This skin covers the right rear corner of a hospital robot's base, between a side cover and a battery door. Count x from the centre line, y rearward from the drive axle and z from the floor. The top cover, whose underside is at z 381, has its corners at x 200, y 468 and at x 360, y 356, both rounded to 20 mm. The side cover's edge is a bow, at y 211 top and bottom and y 247 at z 210. The door's edge is at x 184. A distance sensor looks squarely out of the slanted face at z 72; its window is 139.4 × 13.4 mm, and its rim is bonded from behind. Two 3 mm stainless ribs, welded inside the skin at z 122 to 125 and z 378 to 381, take the screws that hold it to the chassis. Keep 30 mm clear of the floor, which is mopped daily. We build 150 a year.

The corner is seen and wiped every day, so I make it from brushed 304, 1.5 mm thick, without paint. It is laser-cut flat with its slot and curved edge, then rolled at two upright corners.

The skin follows the top cover's plan: along the flank, across the 35° facet, and 15 mm round onto the rear face. Both bends have a 20 mm outside radius, as the cover has. The short return stiffens the edge beside the door.

A 1 mm gap separates it from the door, at x 185, and from the side cover, whose bow it repeats. It runs from z 38 up to the top cover.

The sensor's slot is 140 × 14 mm, which leaves 0.3 mm round the window, and it sits in the middle of the flat facet, clear of both bends.

The model, in CadQuery:

```python
"""Right rear skin. The robot's right is -x here, so the brief's x counts negative."""

import math
import cadquery as cq

SKIN = 1.5
PANEL = 2
SEAM = 1
BASE_HALF, BASE_TOP, SKIRT = 360, 383, 38
SKIN_TOP = BASE_TOP - PANEL
TAIL = 468
FACET_X, FACET_ANGLE = 200, 35
TAIL_R = 20
DISC_Y, DISC_Z = 15, 210  # middle of the side cover and its light ring
SIDE_WAIST, SIDE_END = 232, 196  # half lengths of the side cover
DOOR_HALF = 184
RANGE_Z = 72
RANGE_H = 14
RANGE_SHORT = 140
DECK_HALF = 438


def sin(degrees):
    return math.sin(math.radians(degrees))


def cos(degrees):
    return math.cos(math.radians(degrees))


def tan(degrees):
    return math.tan(math.radians(degrees))


def rear_block(inset=0):
    """The left half of the base's rear end as a solid block, set in from the skin."""
    x, flank, y = FACET_X - inset * tan(FACET_ANGLE / 2), BASE_HALF - inset, TAIL - inset
    return (
        cq.Workplane("XY", origin=(0, 0, SKIRT))
        .polyline([
            (DOOR_HALF + SEAM, DISC_Y),
            (flank, DISC_Y),
            (flank, y - (flank - x) * tan(FACET_ANGLE)),
            (x, y),
            (DOOR_HALF + SEAM, y),
        ])
        .close()
        .extrude(SKIN_TOP - SKIRT)
        .edges("|Z and (not <X) and (not <Y)")
        .fillet(TAIL_R - inset)
    )


def rear_facet(z):
    """The middle of the left rear facet, looking outward."""
    middle = ((FACET_X + BASE_HALF) / 2, TAIL - (BASE_HALF - FACET_X) / 2 * tan(FACET_ANGLE), z)
    return cq.Plane(
        origin=middle,
        xDir=(-cos(FACET_ANGLE), sin(FACET_ANGLE), 0),
        normal=(sin(FACET_ANGLE), cos(FACET_ANGLE), 0),
    )


def side_cover(grow=0):
    """The side cover in y and z: straight above and below, bowed at both ends."""
    end, waist = SIDE_END + grow, SIDE_WAIST + grow
    low, high = SKIRT - grow, SKIN_TOP + grow
    return (
        cq.Workplane("YZ")
        .moveTo(DISC_Y - end, low)
        .lineTo(DISC_Y + end, low)
        .threePointArc((DISC_Y + waist, DISC_Z), (DISC_Y + end, high))
        .lineTo(DISC_Y - end, high)
        .threePointArc((DISC_Y - waist, DISC_Z), (DISC_Y - end, low))
        .close()
        .extrude(DECK_HALF)
    )


range_window = (
    cq.Workplane(rear_facet(RANGE_Z))
    .placeSketch(cq.Sketch().rect(RANGE_SHORT, RANGE_H).vertices().fillet(2))
    .extrude(2 * SKIN, both=True)
)

skin = (
    rear_block()
    .cut(rear_block(SKIN))
    .cut(side_cover(SEAM))
    .cut(range_window)
    .mirror("YZ")
)

result = skin
```
